- Palm-side half of a prosthetic thumb that bends at one joint and ends the tendon's run.
- Datum: joint axis, x toward the tip, z toward the back. The thumb is 60 mm long; a cover closes it above z = 0.
- The joint bends 60 degrees on a loose 2 × 12 mm steel pin. Two caps on the root's cover, 1.2 mm in radius at y ±6.3 to 7.1, keep it in. The root's leaves lie at y ±1.7 to 4.1.
- An opening spring, 3.6 mm coil with hooked ends, crosses the joint at z 5 and ends at x 18.
- Two legs of a 0.7 mm braided cord come in 6 mm below the axis. Together they pull up to 89 N. A clinic must be able to re-tension them from the back with a screwdriver.
- A rubber pad covers the palm side and tip.
- Tip load: 9 N.

A screw alone would have to clamp 89 N of slippery cord. I wind each leg twice round a 5.6 mm bollard first; at a friction of 0.15 that leaves 89 × e^(−0.15 × 4π) = 13.5 N for the screw and its washer. The bollard stands at x 44 in a 7.8 mm well, with an M2 insert in its top, so once the thumb's cover is unscrewed and lifted off, loosening one screw lets the cord be drawn up.

The cord enters over a lip of 3 mm radius, runs in a slot at z −6.3, and climbs a 30-degree ramp into the well. The low slot gives it a lever of 6 mm even on a straight thumb.

Two outer leaves straddle the root's, and between them a rounded middle leaf carries the bending spring. A fork at x 18 takes its hook. The end is bevelled by 30 degrees, half of the travel.

A 6 mm keel locates the pad, and a boss at x 24 takes the cover's screw. Sintered PA12 with the leaves along the layers; the pin hole is drilled to 2.1 mm.

The model, in FreeCAD:

```python
"""Thumb body."""

import math
import FreeCAD as App
import Part
from FreeCAD import Vector

GAP = 0.3  # between printed pieces that move on each other
SEAM = 0.1  # from a joint's axis to the end face of a cover
INSERT_LENGTH = 4
FINGER_TOP = 8
FINGER_FULLNESS = 2.5
TIP_DOME = 9
BOSS_D, BOSS_UNDER_TOP = 5.6, 3
PAD_START = 9
PAD_TOP = -2.5
KEEL_HALF = 3
KEEL_FROM_TIP = 7
KNUCKLE_PIN_LENGTH = 6
HINGE_BORE = 2.1
EYE_R, LEAF_LENGTH, LEAF_WEB_X, LEAF_PLAY = 2.5, 5.5, 2, 0.2
HUMP_HALF, INNER_LEAF_Y, OUTER_LEAF_Y = 1.5, (1.7, 4.1), (4.3, 6.1)
HUMP_R, HUMP_BOTTOM = 2.8, -1.9  # the middle leaf keeps the spring's lever at 4.5 or more
PIN_WAY_END = OUTER_LEAF_Y[1] + KNUCKLE_PIN_LENGTH + LEAF_PLAY
SPOT_R = 2.4  # lets the countersink reach a segment's outer leaves
SPRING_Z = 5
FORK_R, FORK_W, FORK_SLOT, BAR_D, HOOK_ROOM = 1.2, 3.2, 1, 1.5, 1.8
TUNNEL_TOP = 7.1
WAY_W = 2.2
WAY_H = 1.4
WAY_LIP = 3
KNUCKLE_SPRING_REACH = 18  # from the joint to the far bar
BOLLARD_D, BOLLARD_Z, BOLLARD_FROM_TIP, BOLLARD_PAST_SCREW = 5.6, (-1.6, 1.8), 9.5, 20
WELL_D, WELL_SLOPE = 7.8, 30
THUMB_LENGTH, THUMB_HALF, THUMB_BOTTOM, THUMB_FLOOR, THUMB_KEEL_BOTTOM = 60, 9.5, -9.5, -6.3, -7.9
THUMB_RANGE, THUMB_SCREW_X = 60, 24
FOOTING = 0.5  # a boss begins so far inside the face that it stands on


def both(half):
    return -half, half


def slab(x, y, z):
    """A box between limits."""
    return Part.makeBox(x[1] - x[0], y[1] - y[0], z[1] - z[0], Vector(x[0], y[0], z[0]))


def rod(d, z):
    """A cylinder along z, between limits."""
    return Part.makeCylinder(d / 2, z[1] - z[0], Vector(0, 0, z[0]))


def roller(r, y):
    """A cylinder along y, between limits."""
    return Part.makeCylinder(r, y[1] - y[0], Vector(0, y[0], 0), Vector(0, 1, 0))


def across(profile, half):
    """A profile of (x, z) points, extruded to both sides along y."""
    points = [Vector(x, -half, z) for x, z in profile]
    return Part.Face(Part.makePolygon(points + points[:1])).extrude(Vector(0, 2 * half, 0))


def insert_hole(d, depth, length=INSERT_LENGTH):
    """Seat of a heat-set insert whose face lies at the origin, and room for the screw's tip."""
    return rod(d + 1, (-length, 0)).fuse(rod(1.1 * d, (-depth, 0)))


def section(x, half, bottom):
    """The lower half of the outline across x, closed by a line at z = 0."""
    power = 2 / FINGER_FULLNESS
    fine = []
    for k in range(401):
        t = k * math.pi / 400
        rise = abs(math.sin(t)) ** power if 0 < k < 400 else 0
        fine.append(Vector(x, half * math.copysign(abs(math.cos(t)) ** power, math.cos(t)), bottom * rise))
    run = [0]
    for a, b in zip(fine, fine[1:]):
        run.append(run[-1] + (b - a).Length)

    # 13 points at even distances along the outline
    points, i = [fine[0]], 0
    for k in range(1, 12):
        s = run[-1] * k / 12
        while run[i + 1] <= s:
            i += 1
        points.append(fine[i] + (fine[i + 1] - fine[i]) * ((s - run[i]) / (run[i + 1] - run[i])))
    points.append(fine[-1])

    # poles of the cubic spline through the points, upright at both ends
    down = Vector(0, 0, -run[-1] / 36)
    poles = [points[0], points[0] + down] + points[1:-1] + [points[-1] + down, points[-1]]
    for _ in range(50):
        for i in range(1, 12):
            before, after = 3 if i == 1 else 2, 3 if i == 11 else 2
            poles[i + 1] = (points[i] * 12 - poles[i] * before - poles[i + 2] * after) * (1 / (12 - before - after))
    curve = Part.BSplineCurve()
    curve.buildFromPolesMultsKnots(poles, [4] + [1] * 11 + [4], [float(k) for k in range(13)], False, 3)
    return Part.Wire([curve.toShape(), Part.LineSegment(points[-1], points[0]).toShape()])


def domed(row, depth):
    """Rows that close a body's end with a dome."""
    x, half, bottom, top = row
    return [(x - depth * (1 - math.sqrt(1 - f * f)), half * f, bottom * f, top * f)
            for f in (1, 0.99, 0.97, 0.93, 0.87, 0.8, 0.7, 0.6, 0.5, 0.4, 0.3, 0.2, 0.12)]


def even(rows, count):
    """Rows at even steps, on curves that pass through the given ones and never overshoot them."""
    steps = [math.hypot(b[0] - a[0], max(abs(v - u) for u, v in zip(a[1:], b[1:]))) for a, b in zip(rows, rows[1:])]
    rates = [[(v - u) / h for u, v in zip(a, b)] for a, b, h in zip(rows, rows[1:], steps)]
    slopes = [rates[0]]
    for a, b in zip(rates, rates[1:]):
        slopes.append([2 * p * q / (p + q) if p * q > 0 else 0 for p, q in zip(a, b)])
    slopes.append(rates[-1])
    out = []
    for i in range(count):
        s, k = i * sum(steps) / (count - 1), 0
        while k < len(steps) - 1 and s > steps[k]:
            s, k = s - steps[k], k + 1
        t, h = s / steps[k], steps[k]
        out.append([(1 + 2 * t) * (1 - t) ** 2 * a + t * (1 - t) ** 2 * h * p + t * t * (3 - 2 * t) * b + t * t * (t - 1) * h * q
                    for a, b, p, q in zip(rows[k], rows[k + 1], slopes[k], slopes[k + 1])])
    return out


def body(rows, dome):
    """The lower half of a smooth solid along x through rows (x, half, bottom, top)."""
    rows = rows[:-1] + domed(rows[-1], dome)
    return Part.makeLoft([section(x, half, bottom) for x, half, bottom, top in even(rows, 20)], True, False, False, 8)


def thumb_rows():
    return [(SEAM, THUMB_HALF, THUMB_BOTTOM, FINGER_TOP),
            (THUMB_SCREW_X, THUMB_HALF - 0.5, THUMB_BOTTOM, FINGER_TOP),
            (THUMB_SCREW_X + 10, THUMB_HALF, THUMB_BOTTOM - 0.5, FINGER_TOP + 0.5),
            (THUMB_LENGTH, THUMB_HALF - 1, THUMB_BOTTOM, FINGER_TOP - 2.5)]


def bollard_x(length, screw_x):
    return min(length - BOLLARD_FROM_TIP, screw_x + BOLLARD_PAST_SCREW)


def joint_bevel(travel):
    """Takes half of a joint's travel off the palm side of a segment."""
    depth = -THUMB_BOTTOM + 1
    return across([(-1, 0), (GAP, 0), (GAP + depth * math.tan(math.radians(travel / 2)), -depth), (-1, -depth)], THUMB_HALF + 1)


def sides(y, play=0):
    """A stretch of y, widened by play, and its mirror image."""
    return (-y[1] - play, play - y[0]), (y[0] - play, y[1] + play)


def lip_x(floor, travel):
    """Where a tendon's slot begins to fall toward the joint's bevel."""
    return GAP + (WAY_LIP - floor) * math.tan(math.radians(travel / 2))


def tendon_mouth(floor, travel):
    x = lip_x(floor, travel)
    mouth = slab((0, x), both(WAY_W / 2), (floor - WAY_LIP, floor + WAY_H))
    return mouth.cut(roller(WAY_LIP, both(WAY_W)).translated(Vector(x, 0, floor - WAY_LIP)))


def far_fork():
    """Two cheeks and, at x = 0, the bar between them over which a spring's open hook drops."""
    up = Vector(0, 0, SPRING_Z)
    fork = slab(both(FORK_R), both(FORK_W / 2), (-FOOTING, SPRING_Z))
    fork = fork.fuse(roller(FORK_R, both(FORK_W / 2)).translated(up)).removeSplitter()
    fork = fork.cut(slab(both(HOOK_ROOM), both(FORK_SLOT / 2), (SPRING_Z - HOOK_ROOM, TUNNEL_TOP)))
    return fork.fuse(roller(BAR_D / 2, both(FORK_SLOT / 2)).translated(up))


def leaves(part, own, other):
    """A pair of leaves on their web, with room for the other half's pair."""
    part = part.fuse(slab((LEAF_WEB_X, LEAF_LENGTH), both(OUTER_LEAF_Y[1]), (-FOOTING, EYE_R)))
    for y in sides(own):
        part = part.fuse(roller(EYE_R, y))
        part = part.fuse(slab((0, LEAF_WEB_X), y, (-FOOTING, EYE_R)))
    part = part.removeSplitter()
    for y in sides(other, LEAF_PLAY):
        part = part.cut(roller(EYE_R + LEAF_PLAY, y))
    return part


def drilled_hump_half(part):
    """The two outer leaves, and the middle one, over which the spring bends."""
    part = leaves(part, OUTER_LEAF_Y, INNER_LEAF_Y)
    hump = roller(HUMP_R, both(HUMP_HALF))
    hump = hump.cut(slab(both(HUMP_R + 1), both(HUMP_HALF + 1), (HUMP_BOTTOM - HUMP_R, HUMP_BOTTOM)))
    hump = hump.fuse(slab((0, LEAF_LENGTH), both(HUMP_HALF), (0, EYE_R))).removeSplitter()
    part = part.fuse(hump).removeSplitter()
    part = part.cut(roller(HINGE_BORE / 2, both(OUTER_LEAF_Y[1])))
    for y in sides((OUTER_LEAF_Y[1], PIN_WAY_END)):
        part = part.cut(roller(SPOT_R, y))
    return part


def screw_boss(top=FINGER_TOP):
    return rod(BOSS_D, (BOSS_UNDER_TOP - top - FOOTING, 0))


def keel(x, bottom):
    """The rib under a segment that holds the tendon's slot and keys the grip pad."""
    return slab(x, both(KEEL_HALF), (bottom, PAD_TOP))


def pad_room(x):
    return slab(x, both(THUMB_HALF + 2), (THUMB_BOTTOM - 3, PAD_TOP))


def end_blank(rows, screw_x, screw_top, floor, travel, keel_bottom):
    """The lower half of a digit's last segment: beyond the cover's screw the tendon rises into the well round its bollard."""
    length = rows[-1][0]
    x, foot = bollard_x(length, screw_x), screw_x + BOSS_D / 2 + GAP
    crest = foot + (BOLLARD_Z[0] - floor) / math.tan(math.radians(WELL_SLOPE))

    part = body(rows, TIP_DOME)
    part = part.cut(pad_room((PAD_START, length + 1)))
    part = part.fuse(keel((PAD_START, length - KEEL_FROM_TIP), keel_bottom)).removeSplitter()
    part = part.cut(joint_bevel(travel))

    screw = Vector(screw_x, 0, screw_top - BOSS_UNDER_TOP)
    part = part.fuse(screw_boss(screw_top).translated(screw))
    part = part.cut(insert_hole(2, INSERT_LENGTH).translated(screw))

    part = part.cut(tendon_mouth(floor, travel))
    part = part.cut(slab((lip_x(floor, travel), foot), both(WAY_W / 2), (floor, floor + WAY_H)))

    outline = [Vector(foot, -WAY_W / 2, floor), Vector(x - 1, GAP - WELL_D / 2, floor),
               Vector(x - 1, WELL_D / 2 - GAP, floor), Vector(foot, WAY_W / 2, floor)]
    well = Part.Face(Part.makePolygon(outline + outline[:1])).extrude(Vector(0, 0, -floor))
    well = well.fuse(rod(WELL_D, (floor, 0)).translated(Vector(x, 0, 0))).removeSplitter()
    well = well.cut(across([(foot, floor), (crest, BOLLARD_Z[0]), (length, BOLLARD_Z[0]), (length, floor)], WELL_D))
    part = part.cut(well)

    bollard = rod(BOLLARD_D, BOLLARD_Z)
    bollard = bollard.makeFillet(0.4, [e for e in bollard.Edges if e.CenterOfMass.z > BOLLARD_Z[1] - 0.01])
    part = part.fuse(bollard.translated(Vector(x, 0, 0))).removeSplitter()
    return part.cut(insert_hole(2, INSERT_LENGTH + 0.4).translated(Vector(x, 0, BOLLARD_Z[1])))


part = end_blank(thumb_rows(), THUMB_SCREW_X, FINGER_TOP, THUMB_FLOOR, THUMB_RANGE, THUMB_KEEL_BOTTOM)
part = drilled_hump_half(part)
part = part.fuse(far_fork().translated(Vector(KNUCKLE_SPRING_REACH, 0, 0)))

result = part.removeSplitter()
Part.show(result)
```
